Three belt-driven joints of a robot arm each turn on a 35 mm hollow shaft in two ball bearings, 35 × 47 × 7 mm, which this part holds in line. Count z from the shaft's flange face. The first bearing starts at the shaft's shoulder, z = 10; a loose sleeve 109 mm long parts the inner rings, and a guide of 43 mm on it must pass between the outer ones. The part sits in an aluminium plate with a 51.05 mm bore and, from z = 128 outward, a 70.6 mm recess, with six M4 screws on a 62 mm circle. An encoder's read head lies on its end at z = 133. The joint sees up to 87 N m of bending, and a belt pulls with 940 N at z = 147. Quantity: 180 a year.

Both bearings must share one axis, so their seats belong in one turned piece instead of in two housings. It is a 6061 sleeve, 51 mm outside and 123 mm long. The seats put the bearings' middles 116 mm apart, so 87 N m loads each with 750 N. The belt adds 940 × 133.5 / 116 = 1,080 N on the outer one.

The seats are bored to 46.99 mm, a light press on the 47 mm rings, and leave a 2 mm wall. Between them the bore narrows to 44 mm: a shoulder of 1.5 mm for each outer ring, with room for the sleeve's guide. The shoulders are 109 mm apart, the same as the loose sleeve, so tightening the shaft's nut doesn't load the balls sideways.

A flange of 70 × 5 mm at the belt's end takes the six screws, close to the pull. The second seat is bored with the sleeve held in a collet, which keeps it true to the first.

The part in build123d (millimetres):

```python
"""Joint cartridge."""

import math
from types import SimpleNamespace as Sizes
from build123d import *

NIP = 0.005  # on the radius, of a bearing's seat
LEAD = 0.5  # lead-in chamfer
CLEAR = {2: 2.4, 2.5: 2.9, 3: 3.4, 4: 4.5, 5: 5.5, 6: 6.6, 8: 9}
TEETH_Z = 9
TEETH_W = 16
RIM_T = 1.5
FLANGE_T = 5  # of a cartridge


def spindle(name, face, pins):
    """A hollow shaft in two 6807 bearings; face is the z of the actuator's mounting face. Spring pins between the flange's screws carry the torque."""
    nut_z = face + TEETH_Z + TEETH_W + RIM_T
    return Sizes(name=name, bearing=(35, 47, 7), bore=25, flange=60, flange_t=4, bolt=4, circle=48, start=10, end=face + 3, sleeve=51, lip=44,
                 collar=70, collar_circle=62, nut=(52, 8), nut_z=nut_z, length=nut_z + 9, face=face, pin=(5, 14), pins=pins, head_turn=-60)


SHORT = spindle("Joint", 130, 3)
ROLL = Sizes(name="Roll", bearing=(25, 37, 7), bore=16, flange=46, flange_t=4, bolt=3, circle=37, start=9, end=56, sleeve=42, lip=34,
             collar=56, collar_circle=49, nut=(38, 7), nut_z=62, length=83, stub=22.5, stub_z=71, flats=19.9, pin=(4, 10), pins=3, head_turn=210)
CUT = Mode.SUBTRACT


def polar(r, angle, about=(0, 0)):
    return about[0] + r * math.cos(math.radians(angle)), about[1] + r * math.sin(math.radians(angle))


def circle_of(d, count, first=0, about=(0, 0)):
    return [polar(d / 2, first + 360 * k / count, about) for k in range(count)]


def prism(sketch, z0, z1, on=Plane.XY, mode=Mode.ADD):
    extrude([face.moved(on.offset(z0).location) for face in sketch.faces()], amount=z1 - z0, dir=on.z_dir, mode=mode)


def rod(d, z0, z1, at=((0, 0),), on=Plane.XY, mode=Mode.ADD):
    with BuildSketch() as s:
        with Locations(*at):
            Circle(d / 2)
    prism(s.sketch, z0, z1, on, mode)


def bore(d, z0, z1, at=((0, 0),), on=Plane.XY):
    rod(d, z0, z1, at, on, CUT)


def outline(points):
    with BuildSketch() as s:
        Polygon(*points, align=None)
    return s.sketch


def turned(profile, on=(Plane.XY,), mode=Mode.ADD):
    """A half section of (radius, z) points, revolved about each plane's z."""
    section = outline(profile).faces()[0].moved(Plane.XZ.location)
    add([Solid.revolve(section, 360, Axis.Z).moved(plane.location) for plane in on], mode=mode)


def broken(profile):
    """A half section in which a third number chamfers that corner."""
    points = []
    for before, corner, after in zip([profile[-1], *profile], profile, [*profile[1:], profile[0]]):
        for other in (before, after) if len(corner) > 2 else ():
            far = math.dist(corner[:2], other[:2])
            points.append(tuple(round(corner[k] + (other[k] - corner[k]) * corner[2] / far, 4) for k in (0, 1)))
        if len(corner) == 2:
            points.append(corner)
    return points


def collar_points(axle):
    return circle_of(axle.collar_circle, 6, 30 if axle is ROLL else 0)


def cartridge_profile(s):
    seat, wide = s.bearing[1] / 2 - NIP, s.bearing[2]
    return broken([(seat, s.start, 0.3), (s.sleeve / 2, s.start, LEAD), (s.sleeve / 2, s.end - FLANGE_T), (s.collar / 2, s.end - FLANGE_T, LEAD), (s.collar / 2, s.end, LEAD),
                   (seat, s.end, 0.3), (seat, s.end - wide), (s.lip / 2, s.end - wide), (s.lip / 2, s.start + wide), (seat, s.start + wide)])


s = SHORT

with BuildPart() as p:
    turned(cartridge_profile(s))
    bore(CLEAR[s.bolt], s.end - FLANGE_T, s.end, collar_points(s))

result = p.part
```
